This upright forms the left front corner of a classical cabinet's base and should read as a column. It stands 684 mm high between two mouldings, and about 220 N comes down through it. Measure from its outer front corner at the foot. An 18 mm side board meets its back, starting 1 mm in from the outer face. The door opening begins 56 mm in. Two hinge leaves, 40 mm high and 1.4 mm thick, lie on that edge at heights of 87.5 and 465.5 mm; their pins stand 3 mm in front, and their screws sit 12 mm behind the front. A drawer rail 24 mm deep and 20 mm high meets the same edge, with its underside at 553 mm. A drawer runner behind has an 8 mm dowel 21.5 mm in, at 563 mm. Rooms vary from 35 to 65 % humidity, visible wood is cherry, and 200 are needed a year.

The face has to look carved while the edges and back take joints. I use solid cherry, 56 x 24 mm, planed and then worked on the router. Its grain is upright, so it hardly changes length.

Three flutes, 2 mm deep, are cut with an 8 mm ball cutter that runs out at both ends. They stop 127 mm below the head. Above them a sunk field of 37 x 90 mm leaves a raised diamond. The 2.5 mm gap at its tips lets a 2 mm cutter pass.

The hinge housings are 1.4 mm deep, so the leaves lie flush, and run through the full thickness, which a router cuts in a straight pass. Dowel holes of 8 mm join the ends to the mouldings, the back to the side board in three places, and the drawer rail and runner. Holes from the back are 16 mm deep. Even behind the 3 mm field, 5 mm of wood remains. Over the full section, the 220 N load gives only 220 / (56 x 24) = 0.16 MPa.

The model, in CadQuery:

```python
"""Buffet pilaster left."""

import math

import cadquery as cq

WIDTH = 1040
FOOT_H = 34
PLINTH_H = 84
BUFFET_H = 684
BOARD = 18
FIT = 0.2
SETBACK = 1
PILASTER_W, PILASTER_T, ARRIS = 56, 24, 1.5
FLUTE_PITCH, FLUTE_R, FLUTE_DEPTH, FLUTE_FOOT, FLUTE_HEAD, FLUTE_RUN = 14.5, 4, 2, 12, 127, 20
FIELD_W, FIELD_H, FIELD_R, FIELD_DEPTH, FIELD_HEAD = 37, 90, 3, 3, 11  # the sunk field round each diamond
DIAMOND_GAP = 2.5  # a cutter passes between the diamond's tips and the rim
HALF, Z_BUFFET = WIDTH / 2, FOOT_H + PLINTH_H
Z_FRIEZE = Z_BUFFET + BUFFET_H
INSIDE = HALF - SETBACK - BOARD
OPENING = HALF - PILASTER_W
DRAWER_H = 109
DRAWER_PLAY = 2
RAIL_H = 20
RUNNER_W = 75
RUNNER_DOWELS = 58
DADO = 6
Z_DRAWER = Z_FRIEZE - DRAWER_H - DRAWER_PLAY
Z_WEB = Z_DRAWER - RAIL_H
RUNNER_Y = INSIDE + DADO - RUNNER_W / 2
RAIL_DOWEL_Y = OPENING + 3
DOOR_GAP = 2
LOWER_H = Z_WEB - Z_BUFFET - 2 * DOOR_GAP
LOWER_HINGES = 378
HINGE_L = 40
HINGE_PROUD = 3
LEAF_T = 1.4
LEAF_SCREW_PITCH = 13
CASE_LEAF_SCREWS = 15
DOWEL = (8, 30)
HINGE_SCREW = (2.5, 16)
EDGE_DOWEL_END = 60
POST_DOWEL_IN = 40

# A right pilaster; the origin is the case's front corner.
post = (
    cq.Workplane("XY")
    .box(PILASTER_T, PILASTER_W, BUFFET_H, centered=False)
    .edges("|Z")
    .fillet(ARRIS)
)

# a ball cutter's path, which runs out at both ends
sunk, foot, head = FLUTE_DEPTH - FLUTE_R, FLUTE_FOOT, BUFFET_H - FLUTE_HEAD
clear = -FLUTE_R - 0.2
rise, run = sunk - clear, FLUTE_RUN + 1
run_out_r = (rise**2 + run**2) / (2 * rise)
turn = math.asin(run / run_out_r)
mid_x = sunk - run_out_r * (1 - math.cos(turn / 2))
mid_z = run_out_r * math.sin(turn / 2)
path = (
    cq.Workplane("XZ")
    .moveTo(clear, foot - 1)
    .threePointArc((mid_x, foot + FLUTE_RUN - mid_z), (sunk, foot + FLUTE_RUN))
    .lineTo(sunk, head - FLUTE_RUN)
    .threePointArc((mid_x, head - FLUTE_RUN + mid_z), (clear, head + 1))
    .wire()
)
flute = (
    cq.Workplane(
        cq.Plane(
            origin=(clear, 0, foot - 1),
            xDir=(0, 1, 0),
            normal=(math.sin(turn), 0, math.cos(turn)),
        )
    )
    .circle(FLUTE_R)
    .sweep(path)
)
for k in (-1, 0, 1):
    post = post.cut(flute.translate((0, PILASTER_W / 2 + k * FLUTE_PITCH, 0)))

# sunk field with its diamond
field_plane = cq.Workplane("YZ", origin=(0, PILASTER_W / 2, BUFFET_H - FIELD_HEAD - FIELD_H / 2))
across, along = FIELD_W / 2 - DIAMOND_GAP, FIELD_H / 2 - DIAMOND_GAP
diamond = (
    field_plane.polyline([(across, 0), (0, along), (-across, 0), (0, -along)])
    .close()
    .extrude(FIELD_DEPTH, combine=False)
)
field = (
    field_plane.rect(FIELD_W, FIELD_H)
    .extrude(FIELD_DEPTH, combine=False)
    .edges("|X")
    .fillet(FIELD_R)
    .cut(diamond)
)
post = post.cut(field)

dowel_r, dowel_depth = DOWEL[0] / 2, DOWEL[1] / 2 + 1

# dowels in the ends of the pilaster
for z in (0, BUFFET_H):
    post = post.cut(
        cq.Workplane("XY", origin=(PILASTER_T / 2, POST_DOWEL_IN, z))
        .circle(dowel_r)
        .extrude(dowel_depth, both=True)
    )

# dowels between the side and its pilaster, and the one in the end of the runner
rail_z = Z_WEB - Z_BUFFET + RAIL_H / 2
back_dowels = [
    (SETBACK + BOARD / 2, z)
    for z in (EDGE_DOWEL_END, BUFFET_H / 2, BUFFET_H - EDGE_DOWEL_END)
] + [(HALF - RUNNER_Y - RUNNER_DOWELS / 2, rail_z)]
post = post.cut(
    cq.Workplane("YZ", origin=(PILASTER_T, 0, 0))
    .pushPoints(back_dowels)
    .circle(dowel_r)
    .extrude(-dowel_depth)
)

# rail dowel
post = post.cut(
    cq.Workplane("XZ", origin=(PILASTER_T / 2, HALF - RAIL_DOWEL_Y, rail_z))
    .circle(dowel_r)
    .extrude(dowel_depth, both=True)
)

# hinge housings across the edge of the pilaster, with their pilot holes
for end in (-1, 1):
    hinge_z = DOOR_GAP + LOWER_H / 2 + end * LOWER_HINGES / 2
    housing = cq.Workplane("XY", origin=(PILASTER_T / 2, PILASTER_W, hinge_z)).box(
        3 * PILASTER_T, 2 * LEAF_T, HINGE_L + FIT
    )
    pilots = (
        cq.Workplane("XZ", origin=(CASE_LEAF_SCREWS - HINGE_PROUD, PILASTER_W, hinge_z))
        .pushPoints([(0, k * LEAF_SCREW_PITCH) for k in (-1, 0, 1)])
        .circle(round(0.7 * HINGE_SCREW[0], 1) / 2)
        .extrude(HINGE_SCREW[1] + 1)
    )
    post = post.cut(housing).cut(pilots)

result = post.mirror("XZ")
```
